Front housing of a robot's hand, holding the tool flange's bearing and gear. Distances run along the tool axis from the bend axis.
- Hand: flat face at 67, M5 threads on a 59 mm square.
- Fixed gear ring: 60 mm across, from 75 to 81.5, fitted from behind; eight M3 screws on a 54 mm circle pull it forward.
- Motor ring: 60 mm across, from 64 to 75, behind the gear ring and on the same screws. It reaches 3 mm into the hand's own 60 mm bore, and so centres the nose on the hand.
- Tool bearing: 30 × 55 × 10 mm, from 109.5 to 119.5, fitted from the front. Its outer ring must be clamped.
- Clamp ring: 70 mm across, eight M3 screws on a 62 mm circle; its 55 mm pilot reaches 1.5 mm back to the bearing.
- A turning nut, 45 mm across, ends at 109.5 and is fitted from behind.
- The nose swings between fork cheeks 86 mm apart.
- Payload 8 kg, 130 mm ahead of the bearing's middle.
- Near the arc; 400 a year.

The bearing carries 8 × 9.81 × 0.13 = 10 N m, a light load; true bores matter more. I turn the nose from 6061-T6 tube and mill its rear part square, which avoids a pattern for a piece that is mostly round.

The rear is 78 mm square with 16 mm corners. That puts the four M5 screws outside the 60 mm bore and leaves 4 mm to each fork cheek. Their heads sink 6 mm. In front the body narrows to 70 mm, level with the clamp ring.

A 47 mm passage joins the two bores. It lets the 45 mm nut through and leaves a 4 mm shoulder behind the bearing. The front face ends at 120.85 mm, 0.15 mm short of the clamp ring's flange, so the screws squeeze the bearing's outer ring before the faces meet. Eight M3 threads in the floor of the rear bore take the gear ring's screws.

The model, in build123d:

```python
"""Nose."""

import math
from typing import NamedTuple
from build123d import *

LEAD_IN = 0.6  # chamfer of bores and spigots
SUB = Mode.SUBTRACT
PITCH = {3: 0.5, 4: 0.7, 5: 0.8, 6: 1.0, 8: 1.25, 10: 1.5, 12: 1.75}
CLEAR = {3: 3.4, 4: 4.5, 5: 5.5, 6: 6.6, 8: 9, 10: 11}
HEAD = {3: 5.5, 4: 7, 5: 8.5, 6: 10, 8: 13, 10: 16}


class Holes(NamedTuple):
    """Like holes that enter one face; the face's z points out of the metal."""

    face: Plane
    spots: list
    d: float
    depth: float  # of the full diameter or the thread
    pitch: float = 0  # tapped
    reamed: bool = False
    sink: tuple = ()  # counterbore: diameter, depth

    @property
    def drill(self):
        return round(self.d - self.pitch + 0.001, 1) if self.pitch else round(self.d - (0.5 if self.d > 13 else 0.2) * self.reamed, 1)

    @property
    def drilled(self):
        return self.depth + 3 * self.pitch + 0.5 * self.reamed

    def seats(self, above=0.0, frame=Location()):
        return [frame * self.face.location * Pos(x, y, above) for x, y in self.spots]


def tapped(face, spots, m, depth, pitch=None):
    return Holes(face, spots, m, depth, pitch or PITCH[m])


def clearance(face, spots, m, depth, sunk=0):
    return Holes(face, spots, CLEAR[m], depth, sink=(HEAD[m] + 1.5, sunk) if sunk else ())


def origin_mark(face):
    """A dot on one side of a joint. It is in line with its mate on the other side when the axis stands at 0"""
    return Holes(face, [(0, 0)], 3, 0.8)


def circle_of(pcd, count, start=0.0, centre=(0, 0)):
    return [polar(pcd / 2, start + k * 360 / count, centre) for k in range(count)]


def polar(r, angle, centre=(0, 0)):
    return centre[0] + r * math.cos(math.radians(angle)), centre[1] + r * math.sin(math.radians(angle))


def corners(x, y, centre=(0, 0)):
    return [(centre[0] + i * x, centre[1] + k * y) for i, k in ((1, 1), (-1, 1), (-1, -1), (1, -1))]


def plan(z, x=0, y=0):
    """Looks up; its coordinates are x, y."""
    return Plane((x, y, z), (1, 0, 0), (0, 0, 1))


def under(z, x=0, y=0):
    """Looks down; its coordinates are x, -y."""
    return Plane((x, y, z), (1, 0, 0), (0, 0, -1))


def far(y, x=0, z=0):
    """Looks toward +y; its coordinates are x, -z."""
    return Plane((x, y, z), (1, 0, 0), (0, 1, 0))


def outline(plane, points):
    """A closed sketch through corners (x, y) or (x, y, radius)."""
    if sum(a[0] * b[1] - a[1] * b[0] for a, b in zip(points, [*points[1:], points[0]])) < 0:
        points = points[::-1]
    spots, turns = [Vector(p[0], p[1]) for p in points], []
    for k, p in enumerate(points):
        here, a, b = spots[k], (spots[k - 1] - spots[k]).normalized(), (spots[(k + 1) % len(spots)] - spots[k]).normalized()
        r, half = p[2] if len(p) > 2 else 0, math.radians(a.get_angle(b)) / 2
        turns.append((here + a * (r / math.tan(half)), here + (a + b).normalized() * (r / math.sin(half) - r), here + b * (r / math.tan(half))) if r else (here, None, here))
    edges = []
    for (start, middle, end), following in zip(turns, turns[1:] + turns[:1]):
        if middle:
            edges.append(Edge.make_three_point_arc(start, middle, end))
        if (following[0] - end).length > 1e-6:
            edges.append(Edge.make_line(end, following[0]))
    return Face(Wire(edges)).moved(plane.location)


def oblong(plane, x0, x1, y0, y1, r=0):
    return outline(plane, [(x0, y0, r), (x1, y0, r), (x1, y1, r), (x0, y1, r)])


def disc(plane, r, centre=(0, 0)):
    return Face(Wire.make_circle(r, Plane(plane.from_local_coords((*centre, 0)), plane.x_dir, plane.z_dir)))


def turn(points, plane=Plane.XY, mode=Mode.ADD):
    """Revolves the half section (radius, height) about the plane's z."""
    revolve(outline(Plane(plane.origin, plane.x_dir, -plane.y_dir), points), Axis(plane.origin, plane.z_dir), mode=mode)


def bore(face, *steps):
    """Sinks a stepped bore, (diameter, depth) from the mouth inward, with a lead-in at each step."""
    points, top = [(0, 0.0)], 0
    for d, depth in steps:
        points += [(d / 2 + LEAD_IN, -top), (d / 2, -top - LEAD_IN), (d / 2, -depth)]
        top = depth
    turn([*points, (0, -top)], face, SUB)


def drill(*sets):
    """Sinks holes, with their drill points, threads and counterbores."""
    for h in sets:
        point = h.drill / 2 / math.tan(math.radians(59))
        mouth = [(h.sink[0] / 2, 0), (h.sink[0] / 2, -h.sink[1]), (h.d / 2, -h.sink[1])] if h.sink else [(h.d / 2, 0)]
        pilot = [(h.drill / 2, -h.depth), (h.drill / 2, -h.drilled)] if h.drill < h.d else []
        tool = Solid.revolve(outline(Plane.XZ, [(0, 0), *mouth, (h.d / 2, -h.depth), *pilot, (0, -h.drilled - point)]), 360, Axis.Z)
        add([tool.moved(seat) for seat in h.seats()], mode=SUB)


HAND_FACE = 67
SPLINE_D = 60
NOSE_SPOTS = corners(29.5, 29.5)
NOSE_SQUARE = 78
NOSE_CORNER = 16
NOSE_BLOCK = 95
NOSE_RING = (36.5, 99)
NOSE_R = 35
SPLINE_Z = 75
SPLINE_W = 6.5
CUP_ROOM = 47
TWIST_BEARING = (30, 55, 10)
TWIST_BEARING_Z = 109.5
NIP, PRESSER_PILOT = 0.15, 1.5  # the nose stops short by NIP, so that the presser ring clamps the bearing's outer ring
SPLINE_SPOTS = circle_of(54, 8, 22.5)
PRESSER_SPOTS = circle_of(62, 8, 22.5)
TWIST_BEARING_END = TWIST_BEARING_Z + TWIST_BEARING[2]
NOSE_TOP = TWIST_BEARING_END + PRESSER_PILOT - NIP
NOSE_HOLES = {
    "hand": clearance(plan(NOSE_BLOCK), NOSE_SPOTS, 5, NOSE_BLOCK - HAND_FACE + 1, 6),
    "spline": tapped(under(SPLINE_Z + SPLINE_W), SPLINE_SPOTS, 3, 9),
    "presser": tapped(plan(NOSE_TOP), PRESSER_SPOTS, 3, 9),
    "origin 6": origin_mark(far(NOSE_R, 0, NOSE_TOP - 4)),
}
NOSE_OUTSIDE = [(NOSE_RING[0], NOSE_BLOCK), (NOSE_RING[0], NOSE_RING[1] - 1), (NOSE_RING[0] - 1, NOSE_RING[1]), (NOSE_R, NOSE_RING[1]), (NOSE_R, NOSE_TOP - 0.3), (NOSE_R - 0.3, NOSE_TOP)]

half = NOSE_SQUARE / 2
with BuildPart() as nose:
    extrude(oblong(plan(HAND_FACE), -half, half, -half, half, NOSE_CORNER), NOSE_BLOCK - HAND_FACE)
    turn([(0, NOSE_BLOCK), *NOSE_OUTSIDE, (0, NOSE_TOP)])
    bore(under(HAND_FACE), (SPLINE_D, SPLINE_Z + SPLINE_W - HAND_FACE))
    extrude(disc(plan(HAND_FACE), CUP_ROOM / 2), 60, mode=SUB)
    bore(plan(NOSE_TOP), (TWIST_BEARING[1], NOSE_TOP - TWIST_BEARING_Z))
    drill(*NOSE_HOLES.values())

result = nose.part
```
